Three small pistons sit in one gripper body, 120° apart, and each pushes a lever outward. Design the piston and its seal groove. Distances are from the body's central axis, along the bore.

- Bore: 8.5 mm H8, with a flat floor at 1.5 mm. The three bores run into each other near the axis, and all three pistons rest on their floors at once.
- The bore wall is unbroken only from 2.5 to 7.4 mm.
- At rest the lever's rounded nose, 3 mm in radius, touches the piston at 7.7 mm, about 1.4 mm off the bore's centre. The stroke is 2.6 mm.
- Air at 6 bar, 8 at most, gives up to 45 N. The lever returns the piston with only 5.3 N near the floor and 7.6 N at full stroke.
- The piston carries a 4 × 3 mm round magnet at its inner end, for a switch outside.
- 5 million cycles, greased; 3,600 pieces a year.

Floor and lever set the length at 6.2 mm. The piston is turned from 6061-T6, which is light and does not disturb the magnet's field, then anodised against wear. It is 8.42 mm across, 0.08 mm under the bore.

Neighbouring pistons would collide at the floor if their backs were square. There the planes between them lie 1.5 × tan 60° = 2.6 mm off the bore's centre. The back is therefore a 5 mm face, widening to full diameter over a 1 mm cone.

The seal groove lies 1.3 to 2.6 mm from the back. It travels from 2.8 mm at rest to 6.7 mm at full stroke, always on unbroken wall. Its 6.8 mm floor leaves 0.85 mm for a 1 mm cord, about 14% squeeze once the ring is stretched on. With so little return force the O-ring should be soft, 50 Shore A.

A 4.1 mm pocket, 3.2 mm deep, takes the magnet from the back. It leaves 1.35 mm of wall under the groove and a solid 3 mm front, which is flat for the lever's nose.

The model, in FreeCAD:

```python
"""Piston. Its origin is the middle of its back, which at rest is 1.5 mm from the body's axis; z runs outward along the bore."""

import math
import FreeCAD as App
import Part
from FreeCAD import Vector

LEAD, LEAD_ANGLE = 0.3, 30          # length and slope of the lead-ins at bores and pockets
BORE_D = 8.5
PISTON_D, PISTON_L = BORE_D - 0.08, 6.2
PISTON_BACK_D, PISTON_CONE = 5, 1   # coned, so that all three come home together
PISTON_CHAMFER = 0.3
GLAND_D, GLAND_W, GLAND_Z = 6.8, 1.3, 1.3       # with the jaw shut, 0.7 of unbroken cylinder is left beyond the gland
MAGNET_HOLE_D, MAGNET_HOLE_L = 4.1, 3.2
LEAD_SLOPE = math.tan(math.radians(LEAD_ANGLE))
LEAD_FLARE = LEAD * LEAD_SLOPE

r, hole = PISTON_D / 2, MAGNET_HOLE_D / 2
profile = [
    (hole + LEAD_FLARE, 0),
    (PISTON_BACK_D / 2, 0),
    (r, PISTON_CONE),
    (r, GLAND_Z),
    (GLAND_D / 2, GLAND_Z),
    (GLAND_D / 2, GLAND_Z + GLAND_W),
    (r, GLAND_Z + GLAND_W),
    (r, PISTON_L - PISTON_CHAMFER),
    (r - PISTON_CHAMFER, PISTON_L),
    (0, PISTON_L),
    (0, MAGNET_HOLE_L),
    (hole, MAGNET_HOLE_L),
    (hole, LEAD),
]
points = [Vector(x, 0, z) for x, z in profile]
face = Part.Face(Part.makePolygon(points + points[:1]))
piston = face.revolve(Vector(0, 0, 0), Vector(0, 0, 1), 360)

result = piston
Part.show(result)
```
